The box-shaped top of a welding table needs its two long sides. They carry the load between the legs and take clamps. Sizes are from mid-length and the box's lower edge.
- Clamps and pins: 16 mm, 50.8 mm pitch, in line with the top's holes, the first 25.4 mm from the table's ends.
- Top plate: underside 142.87 mm up, 9.53 mm thick, edge notches 38.1 mm wide at x 0 and ±304.8.
- End plates: inner faces at x ±600.07, 9.53 mm thick, notches 19.4 mm high centred 22.2 and 120.7 mm up.
- Ribs at x 0 and ±304.8: tabs 9.53 x 25.4 mm, centred 22.2 and 120.6 mm up.
- Leg mounts: 9.53 mm thick, let into the lower edge at x ±454.8 over 252 mm.
- A nameplate bolts through two grid holes, 254 mm apart, on one side.
- Load: 8.9 kN at mid-length, legs 910 mm apart.
- Clamped work must conduct to the top.
- 800 a year.

Three pitches make 152.4 mm, so the side takes three rows of 24 holes, 16.1 mm in diameter. The lowest row is 25.4 mm up. The holes clear the rib slots by 12 mm.

As a beam it carries 8.9 kN x 0.91 m / 4 = 2.02 kNm. The weakest section is at the middle pair of rib slots, where 9.53 mm plate, without the short tab above, leaves about 15,400 mm³. That gives 130 MPa, against a yield of about 355 MPa for S355.

Everything that locates the neighbours is laser-cut in the same pass. Two 19 mm tabs at each end enter the end plates, three tabs rise into the top, and six slots take the ribs with 0.2 mm of play a side. Two recesses in the lower edge, 254 mm wide and 9.53 mm deep, let the leg mounts lie flush, with a 1 mm weld gap at each end.

The plate is sanded and oiled, since paint would insulate clamped work.

The model, in CadQuery:

```python
"""Long apron."""

import cadquery as cq

PLATE = 9.53
PLAY = 0.2  # a side, between laser-cut faces
SIDES = (-1, 1)
LENGTH = 1219.2
DEPTH = 152.4
BORE, PITCH = 16.1, 50.8  # system 16 bores, 16 +0.2; fixtures on two bolts must be of the 2 in pitch, not of the metric 50
WEB = DEPTH - PLATE
SLOT = PLATE + 2 * PLAY
CELL_X = 6 * PITCH
RIBS_X = (-CELL_X, 0, CELL_X)
TOP_TAB = 38.1
SLIT = 1
RIB_TAB = 25.4
RIB_TAB_AT = (PLATE + RIB_TAB / 2, WEB - PLATE - RIB_TAB / 2)
CORNER_TAB, CORNER_TAB_AT = 19, (22.2, WEB - 22.2)
MOUNT_L = CELL_X - 1.5 * PLATE
MOUNT_X = LENGTH / 2 - PLATE - MOUNT_L / 2
RECESS_X = 254
length = LENGTH
ribs = RIBS_X
mount = MOUNT_X
recess = RECESS_X
corner_tabs = True

apron = cq.Workplane("XY").box(
    length - 2 * PLATE * corner_tabs, WEB, PLATE, centered=(True, False, False)
)

corners = cq.Workplane("XY").pushPoints(
    [(s * (length - PLATE) / 2, y) for s in SIDES for y in CORNER_TAB_AT]
)
if corner_tabs:
    apron = apron.union(corners.rect(PLATE, CORNER_TAB).extrude(PLATE))
else:
    apron = apron.cut(corners.rect(PLATE, CORNER_TAB + 2 * PLAY).extrude(PLATE))

top_tabs = (
    cq.Workplane("XY")
    .pushPoints([(x, WEB + PLATE / 2) for x in ribs])
    .rect(TOP_TAB - 2 * SLIT, PLATE)
    .extrude(PLATE)
)
rib_slots = (
    cq.Workplane("XY")
    .pushPoints([(x, y) for x in ribs for y in RIB_TAB_AT])
    .rect(SLOT, RIB_TAB + 2 * PLAY)
    .extrude(PLATE)
)
recesses = (
    cq.Workplane("XY")
    .pushPoints([(-mount, PLATE / 2), (mount, PLATE / 2)])
    .rect(recess, PLATE)
    .extrude(PLATE)
)
bores = (
    cq.Workplane("XY")
    .center(0, DEPTH / 2)
    .rarray(PITCH, PITCH, round(length / PITCH), 3)
    .circle(BORE / 2)
    .extrude(PLATE)
)

result = apron.union(top_tabs).cut(rib_slots).cut(recesses).cut(bores)
```
